A drone's landing leg and a cross tube meet in one plane, and a joint in two mirrored halves closes on that plane from either side; this is one half. Put the datum where the two axes meet: the 22 mm cross tube runs along -x and ends 19.1 mm from the datum, with a 6 mm hole square to the plane at x = -33.1 mm, and the 25 mm leg passes through the datum at 70° to the tube on the -y side, with a 3.4 mm hole square to the plane at the datum. The joint carries 208 N of freight load in the plane across the tube, and a hard landing tries to draw the tube out with about 250 N. It works outdoors from -10 to 40 °C; 1,200 of this hand are needed a year.

The half has two crossing tube seats at an odd angle, bosses and a peg. Injection moulding gives all of that in one step, and PA6-GF30 is stiff enough to clamp.

The walls are 2.8 mm round the leg and 2.5 mm round the cross tube. The leg's sleeve is 48 mm long, and the tube's sleeve reaches 48 mm from the datum. The half stops 0.4 mm short of the joint plane, so the two halves keep a 0.8 mm gap and the screws squeeze the tubes, not each other.

Two ears beside the cross tube take M3 screws. A third screw goes through a 16 mm high boss at the datum and through the leg, which fixes height and angle.

Friction alone should not hold the tube on landing. A slightly tapered peg, just under 6 mm across, stands in the tube's hole. With one peg in each half, 250 N gives 125 / 26 mm² = 5 MPa of shear.

The model, in FreeCAD:

```python
"""Cross tee B."""

import math
import FreeCAD as App
import Part
from FreeCAD import Vector

CLEAR = {3: 3.4, 4: 4.5, 5: 5.5}  # clearance holes
LEG_D = 25
CROSS_D = 22
LEG_SPLAY = 20
SKID_X = 360
SLEEVE_D = 38
CROSS_Z, CROSS_GAP = 185, 19
TEE_WALL, TEE_GAP, TEE_EAR_D, TEE_EAR_Z = 2.8, 0.4, 9, 4.5
TEE_RUN, TEE_BRANCH = 24, 48
CROSS_TEE_EARS = [(-32, 17.8), (-32, -17.8)]
TEE_BOSS = 16  # seat of the bolt that goes through the tee's middle and its tube
PEG_D, PEG_H, PEG_FROM_END = 6, 2.5, 14  # each half of a cross tee stands in a hole of the cross tube
UP = Vector(0, 0, 1)
SKID_Z = SLEEVE_D / 2


def along(distance, angle):
    a = math.radians(angle)
    return Vector(distance * math.cos(a), distance * math.sin(a), 0)


def leg_x(z):
    return SKID_X - (z - SKID_Z) * math.tan(math.radians(LEG_SPLAY))


CROSS_L = round(2 * (leg_x(CROSS_Z) - CROSS_GAP))


def tee_sleeve(d, start, end, angle):
    """A sleeve with coned ends round a tube of that diameter, in the XY plane."""
    r, out = d / 2, d / 2 + TEE_WALL
    if start:
        points = [(start, 0), (start, r), (start + 0.8, out), (end - 0.8, out), (end, r), (end, 0)]
    else:
        points = [(0, 0), (0, out - 0.3), (end - 0.8, out - 0.3), (end, r), (end, 0)]
    profile = Part.Face(Part.makePolygon([Vector(x, y, 0) for x, y in points + points[:1]]))
    sleeve = profile.revolve(Vector(0, 0, 0), Vector(1, 0, 0), 360)
    sleeve.rotate(Vector(0, 0, 0), UP, angle)
    return sleeve


def tee_ear(x, y):
    """A screw ear with drafted sides, reaching from the branch out to its screw."""
    side = abs(y)
    r = TEE_EAR_D / 2
    top = r - TEE_EAR_Z * math.tan(math.radians(2))
    corners = [(x - r, 0), (x + r, 0), (x + top, TEE_EAR_Z), (x - top, TEE_EAR_Z), (x - r, 0)]
    section = Part.Face(Part.makePolygon([Vector(px, side / 2, pz) for px, pz in corners]))
    bar = section.extrude(Vector(0, side / 2, 0))
    ear = bar.fuse(Part.makeCone(r, top, TEE_EAR_Z, Vector(x, side, 0), UP, 180))
    return ear if y > 0 else ear.mirror(Vector(0, 0, 0), Vector(0, 1, 0))


run, branch = -(90 + LEG_SPLAY), 180
stop = leg_x(CROSS_Z) - CROSS_L / 2

# One half of a tee, above its split: the run, the branch and the screw ears
body = tee_sleeve(LEG_D, -TEE_RUN, TEE_RUN, run).multiFuse([
    tee_sleeve(CROSS_D, 0, TEE_BRANCH, branch),
    *[tee_ear(x, y) for x, y in CROSS_TEE_EARS],
    Part.makeCone(TEE_EAR_D / 2 + 1, TEE_EAR_D / 2 - 0.5, TEE_BOSS),
])
body = body.cut(Part.makeBox(200, 200, 100, Vector(-100, -100, TEE_GAP - 100)))

# The tubes' room in it
room = [
    Part.makeCylinder(LEG_D / 2, 2 * TEE_RUN + 4, along(-TEE_RUN - 2, run), along(1, run)),
    Part.makeCylinder(CROSS_D / 2, TEE_BRANCH + 2 - stop, Vector(-stop, 0, 0), Vector(-1, 0, 0)),
    Part.makeCylinder(CROSS_D / 2 - 1.2, stop, Vector(0, 0, 0), Vector(-1, 0, 0)),
]
for tube in room:
    body = body.cut(tube)

for x, y in [(0, 0), *CROSS_TEE_EARS]:
    body = body.cut(Part.makeCylinder(CLEAR[3] / 2, TEE_BOSS, Vector(x, y, 0)))

peg = Part.makeCone(
    PEG_D / 2 - 0.2,
    PEG_D / 2 - 0.05,
    PEG_H + 0.5,
    Vector(CROSS_L / 2 - PEG_FROM_END - leg_x(CROSS_Z), 0, CROSS_D / 2 - PEG_H),
)

result = body.fuse(peg).removeSplitter()
Part.show(result)
```
